- Carries the swing of an outside crank to a yoke inside a turbocharger's oil chamber; 17.6 degrees in all.
- Datum: the yoke's mid-plane.
- Two cast-iron bushes, 12 mm bore, from 21 to 57 mm on either side.
- Yoke: hub 24 mm wide, 12 mm bore, fixed by an M6 x 16 screw square to the shaft, with 6.5 mm of grip.
- Crank side: a hub starts at 57.1 mm with an 11.9 mm bore, 17.4 mm deep. A 4 mm spring pin crosses it at 62.5 mm, parallel to the yoke's screw.
- Other side: a plug closes the recess at 61 mm. The shaft must be held endways there, with 0.2 mm of float.
- The shaft goes in last, from the crank side, through both bushes and the yoke.
- Oil must not leak at the crank, where there is road salt.
- Load: 14 N·m, with 570 N sideways on the crank 32 mm outside the bush.
- 20,000 a year.

Salt at one end and sliding in both bushes call for stainless 420, turned, drilled, hardened to 34 HRC and ground to 11.88 mm. Nothing that enters the bushes is larger, so the shaft passes through in one push.

An O-ring groove, 2 mm wide and 9.6 mm across, lies 6 mm inside the crank-side bush. A 1.5 mm cord there is squeezed by 20%. This groove is also the weakest section: 14 N·m twists it at about 81 MPa, and the side load bends it at no more than 265 MPa. The hardened steel has ample margin.

The crank end is knurled to 11.98 mm over 17.4 mm, so it bites in the 11.9 mm bore, and a 4 mm cross hole takes the spring pin.

At the middle an M6 thread runs right through for the yoke's screw, which can be undone later to draw the shaft out. The far end has a groove for a 12 mm circlip at 57.1 mm and stops at 60.2 mm, short of the plug.

The model, in CadQuery:

```python
"""Cross shaft."""

import cadquery as cq

ROD_D = 12
ROD_PLAY = 0.12
SIDE_Y = 67
CROSS_Y = SIDE_Y - 10
CRANK_Y = -76
HUB_PIN_D = 4
HUB_PIN_Y = -62.5
CROSS_FLOAT = 0.2
CROSS_CLIP_D = 11.5
ROD_R = (ROD_D - ROD_PLAY) / 2
THREAD_D = 6


def groove(x, width, rim, root):
    return [(x, rim), (x, root), (x + width, root), (x + width, rim)]


SOCKET_Y, KNURL_Y, KNURL_R = CRANK_Y + 1.5, -CROSS_Y - CROSS_FLOAT / 2, ROD_D / 2 - 0.01  # the end in the crank is knurled and pinned
CROSS_SEAL_Y, CROSS_CLIP_Y = -CROSS_Y + 6, CROSS_Y + CROSS_FLOAT / 2
CROSS_SHAFT = [
    (SOCKET_Y, KNURL_R - 0.5),
    (SOCKET_Y + 0.8, KNURL_R),
    (KNURL_Y, KNURL_R),
    (KNURL_Y, ROD_R),
    *groove(CROSS_SEAL_Y, 2, ROD_R, ROD_D / 2 - 1.2),
    *groove(CROSS_CLIP_Y, 1.1, ROD_R, CROSS_CLIP_D / 2),
    (CROSS_Y + 2.7, ROD_R),
    (CROSS_Y + 3.2, ROD_R - 0.5),
]

shaft = (
    cq.Workplane("XY")
    .polyline([(CROSS_SHAFT[0][0], 0), *CROSS_SHAFT, (CROSS_SHAFT[-1][0], 0)])
    .close()
    .revolve(360, (0, 0, 0), (1, 0, 0))
)

# Both holes go right through the shaft
thread_hole = cq.Workplane("XY").circle(THREAD_D / 2).extrude(ROD_D, both=True)
pin_hole = cq.Workplane("XY").moveTo(HUB_PIN_Y, 0).circle(HUB_PIN_D / 2).extrude(ROD_D, both=True)

result = shaft.cut(thread_hole).cut(pin_hole)
```
